- This piece closes the open side of a toy robot's hollow leg. The same piece must serve the left and the right leg, turned half round about the vertical.
- Datum: leg centre at floor level; y back, z up.
- Leg channel: 0.25 mm sheet, 21.5 mm deep outside, from z = 6.1 to 68.5. Each of its two walls has tabs 4.9 mm wide at z = 15.5 and 45, to fold over this piece.
- Pivots: a 2.4 mm journal at (−3.5, 60) and a 1.9 mm pin at (−3.5, 5.5). Their holes must stay in line with those of the channel.
- Passing through: a 2.4 mm journal at (7.5, 60) and a 1.9 mm pin at (7.5, 5.5). They move 1.4 mm up and down against the leg.
- A drive lever lies against the inside, held by 1.5 mm rivets at (±2.5, 65.5).
- Load: 9 N on a pivot.
- 4,000 a year, black, handled by children.

A flat cover held by tabs alone could shift and put the pivots out of line. So this plate of 0.25 mm tinplate has three lips on each long edge, which wrap the channel's walls with 0.08 mm of play. The lips next to the tabs end 0.05 mm from them, so the tabs fix the height as the lips fix the depth.

The pivot holes are 2.5 and 2.0 mm. A rounded lug below the leg's lower edge makes room for the ankle holes. At 9 N a hole of 2 mm in this sheet bears 9/(1.9 × 0.25) = 19 MPa.

Upright slots, 0.5 mm wider than the pivot holes, let the other journal and pin rise and fall. At the ankle they run out through the lower edge. All pivots and slots are doubled about the centre line, so one blank does for both legs. Two 1.6 mm holes take the lever's rivets. The blank is folded, tinned and lacquered.

The model, in CadQuery:

```python
"""Leg plate."""

import math
import cadquery as cq

SIDES = (1, -1)  # left, right
TIN = 0.25  # tinplate: steel DC01, tinned
BEND = 0.2
FOLD = TIN + BEND
RIVET_HOLE = 1.6
LEG_W = 8
LEG_D = 21.5
HIP_Z, ANKLE_Z, LEG_TOP, LEG_BOTTOM, ANKLE_LUG_R = 60, 5.5, 68.5, 6.1, 2
HIP_Y, LINK_Y = -3.5, 7.5  # the link is a bar inside the leg, on the journal and the pin that pass through the slots; the robot's weight stands between leg and link, and so takes up the play of all their pivots
LEG_LIP_PLAY = 0.08
LEG_LIP, LEG_LIPS_Z = 2.9, ((LEG_BOTTOM, 13), (18, 42.5), (57, LEG_TOP))
HIP_BORE, ANKLE_BORE = 2.5, 2
LINK_ROOM = 0.5
LEVER_RIVET_Y = 2.5
LEVER_RIVET_Z = 5.5


def polar(radius, angle, centre=(0, 0)):
    return centre[0] + radius * math.cos(math.radians(angle)), centre[1] + radius * math.sin(math.radians(angle))


ARBOR_AT = (-4, 76.5)
MAIN_MODULE, MAIN_TEETH, CRANK_TEETH = 0.5, 48, 8
CRANK_WAY = -11
CRANK_AT = polar(MAIN_MODULE * (MAIN_TEETH + CRANK_TEETH) / 2, CRANK_WAY, ARBOR_AT)
LEVER_L = math.dist(CRANK_AT, (HIP_Y, HIP_Z))
THROW = 2.4


def cross_holes(body, diameter, *places):
    """Holes from side to side, at places (y, z)."""
    return body.cut(cq.Workplane("YZ").pushPoints(places).circle(diameter / 2).extrude(LEG_W, both=True))


def lip(low, high):
    """A lip on the left side, from low to high, that wraps the channel's wall."""
    return (
        cq.Workplane("XY", origin=(-LEG_W / 2, LEG_D / 2 - FOLD, low))
        .lineTo(0, TIN + LEG_LIP_PLAY)
        .tangentArcPoint((FOLD, FOLD))
        .line(LEG_LIP, 0)
        .line(0, -TIN)
        .line(-LEG_LIP, 0)
        .tangentArcPoint((-BEND, -BEND))
        .lineTo(TIN, 0)
        .close()
        .extrude(high - low)
        .edges("|Y and >X")
        .fillet(LEG_LIP / 2)
    )


LEVER_RIVETS = [(s * LEVER_RIVET_Y, HIP_Z + LEVER_RIVET_Z) for s in SIDES]


def leg_holes(body):
    """Pivots, and slots in which the link's pins rise and fall; both are doubled, so that one leg serves either side."""
    rise = (LINK_Y - HIP_Y) * THROW / LEVER_L
    for bore, z in ((HIP_BORE, HIP_Z), (ANKLE_BORE, ANKLE_Z)):
        body = cross_holes(body, bore, (HIP_Y, z), (-HIP_Y, z))
        width = bore + LINK_ROOM
        slots = (
            cq.Workplane("YZ")
            .pushPoints([(LINK_Y, z), (-LINK_Y, z)])
            .slot2D(2 * rise + width, width, 90)
            .extrude(LEG_W, both=True)
        )
        body = body.cut(slots)
    return body


part = (
    cq.Workplane("XY")
    .box(TIN, LEG_D - 2 * FOLD, LEG_TOP - LEG_BOTTOM, centered=(False, True, False))
    .translate((-LEG_W / 2, 0, LEG_BOTTOM))
)
for low, high in LEG_LIPS_Z:
    left = lip(low, high)
    part = part.union(left).union(left.mirror("XZ"))

ankle_lug = (
    cq.Workplane("XY")
    .box(TIN, 2 * (ANKLE_LUG_R - HIP_Y), LEG_BOTTOM - ANKLE_Z + ANKLE_LUG_R, centered=(False, True, False))
    .translate((-LEG_W / 2, 0, ANKLE_Z - ANKLE_LUG_R))
    .edges("|X and <Z")
    .fillet(ANKLE_LUG_R)
)
part = part.union(ankle_lug)
part = leg_holes(part)
part = cross_holes(part, RIVET_HOLE, *LEVER_RIVETS)

result = part
```
